- Backs the inside of a cabinet's side wall where a switch's drive sleeve passes through, and steadies the sleeve.
- Datum: the sleeve's axis.
- Sleeve: 27 mm outside, turns a quarter turn by hand; the disc must also slide along it to suit the wall's thickness.
- Wall: sheet up to 3 mm with a 30 mm opening, and three M5 bolts on a 75 mm circle, which clamp the disc.
- Side load from the sleeve: up to 400 N, when a hand forces the handle.
- Dry, indoors. 50,000 a year.

A flat washer is enough, pierced and blanked in one stroke from 1.5 mm DC01 and zinc plated.

The bore is 27.6 mm. That leaves 0.3 mm a side, so the sleeve turns and slides freely but is still caught before it reaches the edge of the 30 mm wall opening. The 400 N presses on the edge of the bore in the plane of the sheet, where the disc is stiff, and the three bolts pass it on to the wall.

Three 5.5 mm holes take the bolts. An outside diameter of 90 mm leaves 4.75 mm of steel beyond each hole, more than three times the sheet's thickness, so the rim doesn't bulge when it is pierced.

The model, in build123d:

```python
"""Flat disc."""

from build123d import *

RUN = 0.3  # at running fits
SLEEVE_D = 27
DISC_D = 90
DISC_T = 1.5
DISC_PCD = 75
DISC_HOLE = 5.5
DISC_BORE = SLEEVE_D + 2 * RUN


def disc_outline():
    with BuildSketch() as disc:
        Circle(DISC_D / 2)
        Circle(DISC_BORE / 2, mode=Mode.SUBTRACT)
        with PolarLocations(DISC_PCD / 2, 3):
            Circle(DISC_HOLE / 2, mode=Mode.SUBTRACT)
    return disc.face()


with BuildPart() as disc:
    extrude(disc_outline(), DISC_T)

result = disc.part
```
